A drone's canopy tips back on two bought friction hinges. Each hinge needs a bracket under the floor plate, so 200 a year.

Take the datum on the plate's underside, midway between its two 4.5 mm holes, which lie 30 mm apart across the bracket; y runs outward, z up. The hinge's fixed leaf is 50 mm wide and lies against a plane that passes y = 23, z = 4.5 and moves outward by 3° as it goes down. Its two 4.5 mm holes are at y = 24.2, z = -17.5, also 30 mm apart. The leaf ends 7 mm below them, and the hinge's pin lies 18 mm above them, 5.5 mm outside the plane.

When the canopy is fully open, a heel 21.6 mm wide on the moving leaf strikes the same plane, at about z = -10, on the centre line. The hinge's friction is 2.5 N m; allow twice that when the canopy swings onto its stop. Expect rain and washing down.

The leaf has to lie in one plane with the canopy's wall, so the bracket is a short angle with its leg pointing down, bent by 87°. Its outer face continues the wall's plane.

I use 4 mm 5052-H32, cut by laser and bent round a 4 mm inside radius, which this alloy takes. At 46 mm wide the section has 123 mm³, and 5 N m gives 41 MPa in the bend. The leg bears more at the leaf's screws. The heel strikes 10.7 mm below the pin, so it presses with 469 N, and the pin pulls the leaf outward as hard, 18 mm above its screws. That makes 8.4 N m where the two holes leave 101 mm³: up to 83 MPa, about half of the alloy's yield of 160 MPa.

The straight part of the leg is 17 mm long. It begins just above the place where the heel strikes, so the stop lands on a flat and not on the bend, and it ends level with the leaf. The foot runs 10 mm inward past its screws. All four holes are tapped M4 through the sheet; they are drilled in a jig after bending, so that the angle's spread doesn't shift the hinge line. The bracket is tumbled and anodised.

CAD program (FreeCAD, mm):

```python
"""Hinge bracket, drawn upside down: z runs down from the plate's underside, and the middle between the plate's two holes lies at y = 294."""

import math
import FreeCAD as App
import Part
from FreeCAD import Vector

Z = Vector(0, 0, 1)
SIDES = (1, -1)


def sin(degrees):
    return math.sin(math.radians(degrees))


def cos(degrees):
    return math.cos(math.radians(degrees))


def tan(degrees):
    return math.tan(math.radians(degrees))


ARM_Z = 683
ROOT_H = 72
PLATE_T = 2.5
FLOOR_Z = ARM_Z - ROOT_H / 2
BELLY_Z = FLOOR_Z - PLATE_T
CANOPY_END = 317
WALL_Z = FLOOR_Z + 2
CANOPY_DRAFT = 3
BRACKET_T = 4
BRACKET_R = 4
HINGE_PITCH = 30
HINGE_HOLE = 18
HINGE_UP = -4
BRACKET_W, BRACKET_FOOT, BRACKET_SCREW_Y, BRACKET_PITCH = 46, 284, 294, 30


def drill(part, holes):
    """Cuts the holes out of the part."""
    return part.cut([Part.makeCylinder(d / 2, depth, at, along) for at, along, d, depth in holes])


def flange_section(t, radius, start, root, angle, leg):
    """In the yz plane: a floor from y = start to root, a bend upward, and a straight leg."""
    centre = Vector(0, root, radius + t)
    out, up = Vector(0, sin(angle), -cos(angle)), Vector(0, cos(angle), sin(angle))
    mid = Vector(0, sin(angle / 2), -cos(angle / 2))
    outer, inner = ([centre + v * r for v in (Vector(0, 0, -1), mid, out)] for r in (radius + t, radius))
    edges = [
        Part.LineSegment(Vector(0, start, 0), outer[0]),
        Part.Arc(*outer),
        Part.LineSegment(outer[2], outer[2] + up * leg),
        Part.LineSegment(outer[2] + up * leg, inner[2] + up * leg),
        Part.LineSegment(inner[2] + up * leg, inner[2]),
        Part.Arc(*inner[::-1]),
        Part.LineSegment(inner[0], Vector(0, start, t)),
        Part.LineSegment(Vector(0, start, t), Vector(0, start, 0)),
    ]
    return Part.Face(Part.Wire([e.toShape() for e in edges]))


def bracket_root(off, up):
    """Where the foot of a bracket ends, if its leg's outer face stands `off` the canopy's wall."""
    reach = BRACKET_R + BRACKET_T
    centre_z = BELLY_Z - BRACKET_T + reach if up else BELLY_Z - reach
    return CANOPY_END - (centre_z - WALL_Z) * tan(CANOPY_DRAFT) + (off - reach) / cos(CANOPY_DRAFT)


HINGE_BEND = (bracket_root(0, False), 90 - CANOPY_DRAFT)
HINGE_WALL = Vector(0, CANOPY_END, BELLY_Z - WALL_Z)
WALL_UP = Vector(0, -sin(CANOPY_DRAFT), -cos(CANOPY_DRAFT))  # runs up the wall
WALL_IN = Vector(0, -cos(CANOPY_DRAFT), sin(CANOPY_DRAFT))
FOOT_HOLES = [(Vector(s * BRACKET_PITCH / 2, BRACKET_SCREW_Y, 0), Z, 4, BRACKET_T) for s in SIDES]
HINGE_BRACKET_HOLES = [
    *FOOT_HOLES,
    *[(HINGE_WALL + WALL_UP * (HINGE_UP - HINGE_HOLE) + Vector(s * HINGE_PITCH / 2, 0, 0), WALL_IN, 4, BRACKET_T) for s in SIDES],
]

section = flange_section(BRACKET_T, BRACKET_R, BRACKET_FOOT, *HINGE_BEND, 17)
bracket = section.translated(Vector(-BRACKET_W / 2, 0, 0)).extrude(Vector(BRACKET_W, 0, 0))
bracket = drill(bracket, HINGE_BRACKET_HOLES)

result = bracket
Part.show(result)
```
